A small worm in a prosthetic digit needs its rear bearing, which also closes the housing. Positions are along the worm's axis, from the knuckle axis, negative to the rear.

The hardened worm has a journal of 3.46 mm from -5.8 to -2.8, where its thread begins with a 6.8 mm face. A screwdriver slot in its rear end must stay reachable. The aluminium housing ends at -6.5. From there it is bored 7.5 mm to a shoulder at -3.6, and 7.0 mm beyond. The 7.5 mm bore is threaded M8 x 0.5 as far as an 8.1 mm undercut, which runs from -4.9 to -4.1.

A shove on the locked digit pushes the worm rearward with 640 N at rest. The worm's total end play must come to 0.04 mm, half of it here, and stay there. The worm turns at up to 430 rpm in grease. 1000 a year.

The piece is journal bearing, thrust bearing and plug in one, so phosphor bronze is the natural choice against a hardened worm, and all of it but the driver's slot, which is milled, can be turned.

A thread alone centres badly. A 7.48 mm pilot ahead of it does the centring, and its front face is screwed home on the housing's shoulder. So the thrust face always comes back to the same place; at -2.82 mm it gives the 0.02 mm. The lengths of worm, housing and guides can together stray by more than that, and dressing can only add play. So the nose is first turned 0.1 mm long, to -2.72 mm, and then dressed until the worm has its 0.04 mm in all. Thread locker keeps the guide from working loose after that. The thread ends at -4.7, over the undercut, and can't bind before the shoulder meets.

The nose is 5 mm across. With its chamfered 3.5 mm bore it leaves a ring of 7.7 mm², so 640 N is 83 MPa at rest. The bore gives the journal 0.04 mm of play and goes right through, which keeps the worm's slot in reach. A slot across the rear, 1.2 mm wide and 0.5 mm deep, takes the driver that screws it in.

The model, in CadQuery:

```python
"""Rear guide. Its pilot centres it and is screwed home on the housing's shoulder; the thrust face is dressed to give the worm its end play."""

import cadquery as cq

WORM_L = 5.6
JOURNAL_D = 3.5
END_PLAY = 0.02
GUIDE_D = 5
PLUG_THREAD = 8
PLUG_FRONT = -4.7
PLUG_SLOT = 1.2
PLUG_SLOT_DEPTH = 0.5
PILOT_D, PILOT_PLAY, PILOT_END = 7.5, 0.02, -3.6      # centres the rear guide, and is its shoulder
HOUSING_REAR = -6.5


PILOT_R, THRUST_X = (PILOT_D - PILOT_PLAY) / 2, -WORM_L / 2 - END_PLAY
REAR_GUIDE = [(JOURNAL_D / 2, HOUSING_REAR), (PLUG_THREAD / 2 - 0.3, HOUSING_REAR), (PLUG_THREAD / 2, HOUSING_REAR + 0.3), (PLUG_THREAD / 2, PLUG_FRONT - 0.25), (PILOT_R, PLUG_FRONT),
              (PILOT_R, PILOT_END), (GUIDE_D / 2, PILOT_END), (GUIDE_D / 2, THRUST_X), (JOURNAL_D / 2 + 0.2, THRUST_X), (JOURNAL_D / 2, THRUST_X - 0.2)]

slot = cq.Workplane("XY", origin=(0, 0, HOUSING_REAR)).box(2 * PLUG_THREAD, PLUG_SLOT, 2 * PLUG_SLOT_DEPTH)

result = (
    cq.Workplane("XZ")
    .polyline(REAR_GUIDE)
    .close()
    .revolve(360, (0, 0, 0), (0, 1, 0))
    .cut(slot)
)
```
